- A laser head's cover glass slides in on a drawer. This piece keeps fume from creeping in round the drawer's front.
- Datum: the middle of the drawer slot, on the block's flat front; x across, z up.
- Slot: 38 × 12 mm with nearly round ends, its mouth bevelled by 1 mm.
- The drawer's body is 37.9 × 11.9 mm and passes through this piece. The piece stays on the drawer when it is pulled.
- The drawer's front plate covers x −28 to 34.5, finger tab included, and z −15 to 12, and should stand 1 mm off the block when shut.
- Two M3 screws pass at (±13, −11).
- The cover glass may reach 55 °C at its rim; spatter lands close by.
- Pulled and refitted often, by an operator in gloves. 200 a year.

The front plate should stand 1 mm off the block, so a flat gasket cut from 1.2 mm sheet is squeezed by 0.2 mm. Only the rubber sets that gap, so the two screws want a light hand.

The window is 38.2 × 12.2 mm, 0.15 mm clear of the drawer's body all round. It slips on easily, and the two screws keep it in line. With the screws out, though, so loose a fit alone would let it cling to the block while the drawer slides out through it. So its outer face is glued to the back of the drawer's front plate, all over, with a thin film of low-bloom cyanoacrylate. This bonds FKM to aluminium and stands 80 °C, against 55 °C at the glass's rim. Its vapour can leave a white haze, so the glue cures for a day before the glass goes in. The face toward the block stays free of glue. A worn gasket has to be scraped off before a new one is glued on. The slot's bevel takes up the first millimetre beside the slot, so sealing happens outside that.

The outline is 50 × 26 mm. It stays within the front plate, where spatter can't reach its face, and leaves about 5 mm of flat contact at the ends and 4 mm above. Below, it reaches down round both screw holes. The narrowest seal is there, about 2.3 mm between bevel and hole.

FKM stands the warmth beside the glass and keeps its spring through many openings. A flat outline with three openings is cut from sheet by water jet, with no tool to make. A laser is ruled out: burning FKM gives off hydrogen fluoride, which is poisonous.

The part in build123d (millimetres):

```python
"""Drawer gasket. The brief's datum lies at (50, -138, -90) here; the gasket lies on the block's front and rises toward -y."""

import math
from typing import NamedTuple
from build123d import *

AT_BASE = Location()
DRAFT = 1.5  # on castings
GASKET, GASKET_FREE = 1, 1.2  # rubber sheet: squeezed, and as cut
CLEAR = {3: 3.4, 4: 4.5, 5: 5.5, 6: 6.6, 8: 9, 10: 11, 12: 13.5, 16: 18}
ORIGIN = (0, 0)


class Holes(NamedTuple):
    axis: str
    at: list
    start: float
    end: float
    d: float
    kind: str = "drill"  # or "ream", "tap"
    through: bool = True
    sink: tuple = ()  # counterbore: diameter, depth
    pitch: float = 0

    @property
    def way(self):
        """The way out of the hole's mouth."""
        return 1 if self.start > self.end else -1

    @property
    def seat(self):
        """Where a screw's head bears."""
        return self.start - self.way * (self.sink[1] if self.sink else 0)


class Pocket(NamedTuple):
    axis: str
    outline: list
    start: float
    end: float
    lead: float = 0  # chamfer of the mouth
    fit: bool = False  # bored to H7


def clearance(axis, at, start, end, m, sink=()):
    return Holes(axis, at, start, end, CLEAR[m], sink=sink)


def rounded(a0, a1, b0, b1, r):
    return [(a0 + r, b0 + r, r), (a1 - r, b0 + r, r), (a1 - r, b1 - r, r), (a0 + r, b1 - r, r)]


def grown(outline, by):
    return [(a, b, r + by) for a, b, r in outline]


def polar(r, angle, spot=ORIGIN):
    return spot[0] + r * math.cos(math.radians(angle)), spot[1] + r * math.sin(math.radians(angle))


def shifted(outline, spot):
    return [(spot[0] + a, spot[1] + b, *r) for a, b, *r in outline]


def point(axis, spot, w):
    a, b = spot
    return Vector({"X": (w, a, b), "Y": (a, w, b), "Z": (a, b, w)}[axis])


def along(axis, spot, w, way=1, spin=0):
    """The place of a piece whose own z runs along the axis."""
    return Location(Plane(point(axis, spot, w), point(axis, (1, 0), 0), point(axis, ORIGIN, way))) * Rot(0, 0, spin)


def band(axis, outline, w):
    """The face inside an outline."""
    if len(outline) == 1:
        return Face(Wire.make_circle(outline[0][2], Plane(along(axis, outline[0][:2], w))))
    pairs = list(zip(outline, outline[1:] + outline[:1]))
    normals = [math.degrees(math.atan2(q[1] - p[1], q[0] - p[0]) - math.acos((p[2] - q[2]) / math.dist(p[:2], q[:2]))) for p, q in pairs]
    edges = []
    for (p, q), before, after in zip(pairs, normals[-1:] + normals, normals):
        turn = (after - before) % 360
        edges.append(Edge.make_three_point_arc(*(point(axis, polar(p[2], before + turn * k / 2, p), w) for k in range(3))))
        edges.append(Edge.make_line(*(point(axis, polar(c[2], after, c), w) for c in (p, q))))
    return Face(Wire(edges))


def prism(axis, outline, start, end):
    return Solid.extrude(band(axis, outline, start), point(axis, ORIGIN, end - start))


def drafted(axis, outline, start, end, edge=0, draft=DRAFT):
    """A prism that narrows toward its end, with a rounded edge there."""
    face, way = band(axis, outline, start), point(axis, ORIGIN, end - start)
    solid = Solid.extrude_taper(face if face.normal_at().dot(way) > 0 else -face, way, draft)
    return solid.fillet(edge, max(solid.faces(), key=lambda f: f.center().dot(way)).edges()) if edge else solid


def spun(profile, place=AT_BASE):
    """A solid of revolution from points (diameter, z); a third number rounds that corner."""
    face = Face(Wire.make_polygon([(p[0] / 2, 0, p[1]) for p in profile]))
    for d, z, r in (p for p in profile if len(p) == 3):
        face = face.fillet_2d(r, [face.vertices().sort_by_distance((d / 2, 0, z))[0]])
    return Solid.revolve(face, 360, Axis.Z).moved(place)


def hole_profile(h):
    """Threads are plain at the major diameter; a blind one is drilled three pitches deeper."""
    depth, mouth = abs(h.end - h.start), [(h.sink[0], 0), (h.sink[0], -h.sink[1]), (h.d, -h.sink[1])] if h.sink else [(h.d, 0)]
    if h.through:
        return [(0, 0), *mouth, (h.d, -depth), (0, -depth)]
    core, floor = h.d - h.pitch, depth + 3 * h.pitch + (h.kind == "ream")
    return [(0, 0), *mouth, *([(h.d, -depth)] if h.pitch else []), *([(core, -depth)] if h.pitch else []), (core, -floor), (0, -floor - 0.3 * core)]


def room(feature):
    """The solids that a feature takes away."""
    f = feature
    if isinstance(f, Holes):
        return [spun(hole_profile(f), along(f.axis, spot, f.start, f.way)) for spot in f.at]
    if f.lead and len(f.outline) > 1:
        return [prism(f.axis, f.outline, f.start, f.end), drafted(f.axis, grown(f.outline, f.lead), f.start, f.start + math.copysign(f.lead, f.end - f.start), draft=45)]
    if f.lead:
        d, depth, place = 2 * f.outline[0][2], abs(f.end - f.start), along(f.axis, f.outline[0][:2], f.start, 1 if f.start > f.end else -1)
        return [spun([(0, 0), (d + 2 * f.lead, 0), (d, -f.lead), (d, -depth), (0, -depth)], place)]
    return [prism(f.axis, f.outline, f.start, f.end)]


def cut(*features):
    """Takes holes and pockets out of the piece that is being built."""
    for feature in features:
        add(room(feature), mode=Mode.SUBTRACT)


def plate(blank, *features):
    """A flat piece: its outline, and what is cut out of it."""
    with BuildPart() as piece:
        extrude(band(blank.axis, blank.outline, blank.start), abs(blank.end - blank.start), dir=point(blank.axis, ORIGIN, blank.end - blank.start).normalized())
        cut(*features)
    return piece.part


HEAD_BOTTOM = -73
BEAM_Y = -106
NOZZLE_X = 50
DRAWER_Z = HEAD_BOTTOM - 17
DRAWER_H = 12
DRAWER_W = 38
WINDOW_HALF = (28, 32)
WINDOW_FRONT = BEAM_Y - WINDOW_HALF[1]
DRAWER_SLOT = Pocket("Y", rounded(NOZZLE_X - DRAWER_W / 2, NOZZLE_X + DRAWER_W / 2, DRAWER_Z - DRAWER_H / 2, DRAWER_Z + DRAWER_H / 2, 5.9), WINDOW_FRONT, BEAM_Y + 19, lead=1)
DRAWER_SPOTS = [(NOZZLE_X + x, DRAWER_Z - 11) for x in (-13, 13)]
DRAWER_GASKET = Pocket("Y", rounded(NOZZLE_X - 25, NOZZLE_X + 25, DRAWER_Z - 15, DRAWER_Z + 11, 3), WINDOW_FRONT, WINDOW_FRONT - GASKET_FREE)  # its outer face, toward -y, is glued to the drawer's front plate
DRAWER_GASKET_WINDOW = DRAWER_GASKET._replace(outline=grown(DRAWER_SLOT.outline, 0.1))
DRAWER = Pocket("Y", grown(DRAWER_SLOT.outline, -0.05), DRAWER_SLOT.end - 1, WINDOW_FRONT - GASKET)
DRAWER_FRONT = Pocket("Y", shifted([(-25, -12, 3), (25, -12, 3), (33, 2, 1.5), (25, 9, 3), (-25, 9, 3)], (NOZZLE_X, DRAWER_Z)), WINDOW_FRONT - 5, DRAWER.end)  # with a tab for the finger
DRAWER_HOLES = clearance("Y", DRAWER_SPOTS, DRAWER_FRONT.start, WINDOW_FRONT, 3)

result = plate(DRAWER_GASKET, DRAWER_GASKET_WINDOW, DRAWER_HOLES)
```
